At each end of a toy's gearbox shaft, a crank moves a sliding plate 6 mm either way, once a second. Distances are along the shaft from the gearbox's middle. The case ends at 24 mm. Only the two cranks' hubs, against the case, keep the shaft from sliding endwise. The steel shaft is 3 mm across and ends at 28 mm, with a flat 0.6 mm deep over its last 3.5 mm. The plate is acetal, fills 29.4 to 31.9 mm and has an upright slot 4.3 mm wide; it can shift 0.1 mm toward the case, and beyond it there is free room to 35 mm. The crank's throw must point to the side of the flat, because the shaft's opposite flats set the two cranks half a turn apart. A slip clutch limits torque to 125 mN m, all of which one crank may carry. It is fitted by hand press, without measuring, and 200,000 are needed a year.

Fitting without measuring decides the bore: it is blind and D-shaped. The crank is pressed on until the shaft's end meets the 1 mm floor, which sets its depth, and the flat sets its angle. The bore is 0.08 mm under the shaft's diameter for grip.

Acetal allows hub, disc and pin in one moulding. In the slot it runs on acetal, a pair that wears faster than unlike plastics and can squeak, so the pin is to be greased before the plate goes on, and its wear is to be tested. The 4 mm pin stands 6 mm off the axis and passes 0.4 mm beyond the plate. At mid-stroke it carries 125 / 6 = 21 N, 1.65 mm from the disc, which bends it at about 6 MPa. Near a stroke's end a held plate loads it more, which is to be tested. A 1.6 mm core keeps it from sinking.

The disc is 17 mm across and 2 mm thick and stands 0.4 mm short of the plate; the hub clears the case by 0.3 mm. The shaft can slide by that 0.3 mm and the plate can come in by 0.1 mm, which together use up the 0.4 mm: disc and plate can touch, so the disc's face is to be greased along with the pin.

The flat is the weak spot. At full torque its edge would see about 80 MPa if the press fit took no share, so this joint needs a slip test.

The part in OpenSCAD (millimetres):

```openscad
// Crank. About z, outward from the hub's inner end, which lies 24.3 mm from the gearbox's middle, with its pin on y. It is pressed on until the shaft's end meets the floor of its D-shaped bore.

$fn = 96;

DRAFT = 0.8;
BORE_DRAFT = 0.6;
TIGHT = 0.02;
THROW = 6;
SHAFT_D = 3;
CRANK_PIN = 4;
SHAFT_END = 28;
SHAFT_FLAT = 0.6;
CRANK_Y = [24.3, 29];
CARRIER_Y = 29.4;
CARRIER_T = 2.5;
eps = 0.01;

long = CRANK_Y[1] - CRANK_Y[0];
deep = SHAFT_END - CRANK_Y[0];
pin = CARRIER_Y + CARRIER_T + 0.4 - CRANK_Y[1];
pin_chamfer = 0.4;
lead_in = 40;

// A round post or core pin, d across where it starts, that widens along its way by the draft.
module post(d, length, draft = DRAFT) {
    cylinder(h = length, r1 = d / 2, r2 = d / 2 + length * tan(draft));
}

module crank_pin() {
    translate([0, 0, -1])
        cylinder(h = pin + 1 - pin_chamfer, d = CRANK_PIN);
    translate([0, 0, pin - pin_chamfer])
        cylinder(h = pin_chamfer, r1 = CRANK_PIN / 2, r2 = CRANK_PIN / 2 - pin_chamfer);
}

module shaft_section() {
    difference() {
        circle(SHAFT_D / 2 - 0.04);
        translate([-SHAFT_D / 2, SHAFT_D / 2 - SHAFT_FLAT - TIGHT])
            square(SHAFT_D);
    }
}

difference() {
    union() {
        translate([0, 0, long - 2])
            cylinder(h = 2, r = THROW + CRANK_PIN / 2 + 0.5);
        post(7, long - 1);
        translate([0, THROW, long])
            crank_pin();
    }
    translate([0, 0, -eps])
        linear_extrude(deep + eps)
            shaft_section();
    translate([0, 0, -eps])
        post(SHAFT_D + 0.6 + 2 * eps * tan(lead_in), 1 + eps, -lead_in);
    translate([0, THROW, long - 3])
        post(1.6, 5, -BORE_DRAFT);
}
```
